This piece joins a drone's arm tube to its fold hinge and lets the motor's leads through.

Datum: the fold axis, vertical, at x = 0; the arm runs along x, with its axis at z = 0.

- Fork: a gap of 30.4 mm between cheeks; room for the knuckle to 16 mm behind the axis as it turns 103°.
- Two flanged bushes, 8 mm outside, 4.5 mm long, press in from above and below. The faces under their flanges lie at z = ±13.2. The pins in them reach inward to z = ±8.7.
- Arm tube: 30 mm outside, 27 mm inside, starting at x = 20. A vertical M4 bolt crosses it at x = 79.5.
- Leads with a plug of 10.2 x 5.4 mm pass along x, inside a rubber sleeve 16.3 mm outside and 12 mm long.
- Load: 65 N upward at x = 378.
- Wet, with farm chemicals. 800 a year.

Most of this shape is round about the arm's axis, so it is turned from 6061 bar, and only the hinge end is milled. It is anodised against the spray.

The hinge end is 30 mm across, like the tube. A 16.4 mm slot leaves two ears, each 5 mm thick, with outer faces at ±13.2 mm for the bushes. They are drilled and reamed in line. No metal crosses between them, so the leads pass on the fold's axis. The 16 mm bore behind grips the rubber sleeve. The nose ends 8 mm behind the axis, so it turns freely in the fork.

A 26.7 mm spigot goes 66 mm into the tube, with 0.15 mm all round for adhesive; the M4 bolt backs up the bond. Bored to 23 mm, the spigot's root sees 65 N x 0.358 m / 840 mm³ = 28 MPa if it carries the arm alone.

The part in build123d (millimetres):

```python
"""Knuckle."""

from build123d import *

UP = (Align.CENTER, Align.CENTER, Align.MIN)
CLEAR = {3: 3.4, 4: 4.5, 5: 5.5}  # clearance holes
TUBE_D = 30
TUBE_FROM = 20
SHELL_TO = 46
BUSH_D = 8
EAR_HALF = 13.2  # with its bushes the knuckle is 1 narrower than the cast gap
EAR_NOSE, EAR_ROOT, EAR_GAP, EAR_SLOT = 8, 10, 16, 16.4
SPIGOT_D = 26.7
SPIGOT_TO = 86
SPIGOT_BORE = 23
KNUCKLE_STEP = 22
COLLAR_L = 28
COLLAR_AT = SHELL_TO + 1.5  # a screwed collar round the arm locks it open on the fork's shell, which ends at SHELL_TO; here it is run back, clear of the shell
CROSS_BOLT = COLLAR_AT + COLLAR_L + 4  # its head keeps the collar


def rod(d, start, end, mode=Mode.ADD, at=Location()):
    """A cylinder along the z of at, from start to end."""
    with Locations(at * Pos(0, 0, start)):
        Cylinder(d / 2, end - start, align=UP, mode=mode)


def bore(d, start, end, at=Location()):
    rod(d, start, end, Mode.SUBTRACT, at)


def block(xs, ys, zs, mode=Mode.ADD):
    """A box between two x, two y and two z."""
    with Locations(tuple(sum(pair) / 2 for pair in (xs, ys, zs))):
        Box(*(abs(b - a) for a, b in (xs, ys, zs)), mode=mode)


def half_section(points, plane=Plane.XZ):
    """A closed outline to revolve or extrude."""
    with BuildSketch(plane) as sketch:
        with BuildLine():
            Polyline(*points, close=True)
        make_face()
    return sketch.sketch


KNUCKLE_OUTSIDE = [(-EAR_NOSE, TUBE_D / 2 - 1.5), (1.5 - EAR_NOSE, TUBE_D / 2), (TUBE_FROM, TUBE_D / 2), (TUBE_FROM, SPIGOT_D / 2),
                   (SPIGOT_TO - 0.5, SPIGOT_D / 2), (SPIGOT_TO, SPIGOT_D / 2 - 0.5)]

with BuildPart() as knuckle:
    inside = [(SPIGOT_TO, SPIGOT_BORE / 2), (KNUCKLE_STEP, SPIGOT_BORE / 2), (KNUCKLE_STEP, EAR_GAP / 2), (-EAR_NOSE, EAR_GAP / 2)]
    revolve(half_section(KNUCKLE_OUTSIDE + inside, Plane.XY), Axis.X)
    across = (-TUBE_D, TUBE_D)
    block((-EAR_NOSE, EAR_ROOT), across, (-EAR_SLOT / 2, EAR_SLOT / 2), Mode.SUBTRACT)  # the cables pass between the ears
    block((-EAR_NOSE, EAR_ROOT), across, (EAR_HALF, TUBE_D), Mode.SUBTRACT)
    block((-EAR_NOSE, EAR_ROOT), across, (-TUBE_D, -EAR_HALF), Mode.SUBTRACT)
    bore(BUSH_D, -TUBE_D, TUBE_D)
    bore(CLEAR[4], -TUBE_D, TUBE_D, Pos(CROSS_BOLT, 0))

result = knuckle.part
```
